- A worm reducer hangs beside a crawler track, and the side cover that faces away from the track is open to stones and knocks. This piece shields the cover and its screws.
- Datum: the output axis, on the cover's face.
- The cover is 280 mm across, on a housing 340 mm long.
- A spigot, 180 mm across and 3 mm high, stands in the middle. The output shaft's end turns inside it and must stay free.
- Eight M12 threads, 21 mm deep, lie on a 215 mm circle, the first 22.5° off the horizontal.
- An oil sight glass in a 30 mm boss sits 70 mm to one side and 140 mm up. It must stay visible.
- The motor's flange already stands 81 mm proud of the cover's face.
- Outdoors, in mud. 120 a year.

A flat shield with a few openings is a cut plate, and at 120 a year it needs no tooling. It is S355, 15.88 mm thick, cut to 340 mm square. That covers the 280 mm cover with 30 mm to spare at each side and matches the housing's length.

- The middle opening is 182 mm, 1 mm clear all round the spigot. The plate locates nothing, so a fit there would only add work.
- A 32 mm window shows the sight glass and leaves 14 mm of plate above it.
- Eight 13.5 mm holes use the reducer's own threads. M12 x 30 bolts reach 14 mm into them, short of the bottom.
- The outline and both openings have 0.5 mm chamfers, because hands come here to check the oil. The plate is then painted.

The model, in FreeCAD:

```python
"""Outer plate."""

import math
import FreeCAD as App
import Part
from FreeCAD import Vector

PLATE = 15.88
CLEAR = {12: 13.5, 16: 17.5}  # clearance holes
EDGE = 0.5  # cut edges that a hand meets are broken by this
PLUG_BOSS_D = 30
LEVEL_AT = (-70, 140)  # the oil stands at this sight glass, so that the worm and its bearings dip into it
MOUNT_PCD = 215
MOUNT_BOLTS = 8
SPIGOT_D = 180
MOUNT_SIZE = 340


def circle_of(count, pcd, start=0.0):
    return [(pcd / 2 * math.cos(math.radians(start + 360 * k / count)), pcd / 2 * math.sin(math.radians(start + 360 * k / count))) for k in range(count)]


MOUNT_HOLES = circle_of(MOUNT_BOLTS, MOUNT_PCD, 180 / MOUNT_BOLTS)  # over the reducer's M12 threads


def rims(plate):
    """The cut edges on both faces of a plate that lies flat: those of its outline and of its windows."""
    return [e for e in plate.Edges if min(abs(e.CenterOfMass.z), abs(e.CenterOfMass.z - PLATE)) < 1e-3]


plate = Part.makeBox(MOUNT_SIZE, MOUNT_SIZE, PLATE, Vector(-MOUNT_SIZE / 2, -MOUNT_SIZE / 2, 0))
plate = plate.makeFillet(3, [e for e in plate.Edges if abs(e.CenterOfMass.z - PLATE / 2) < 1e-3])
plate = plate.cut(Part.makeCylinder(SPIGOT_D / 2 + 1, PLATE + 2, Vector(0, 0, -1)))
# shows the sight glass
plate = plate.cut(Part.makeCylinder(PLUG_BOSS_D / 2 + 1, PLATE + 2, Vector(-LEVEL_AT[0], LEVEL_AT[1], -1)))
plate = plate.makeChamfer(EDGE, rims(plate))
plate = plate.cut([Part.makeCylinder(CLEAR[12] / 2, PLATE + 2, Vector(x, y, -1)) for x, y in MOUNT_HOLES])

result = plate
Part.show(result)
```
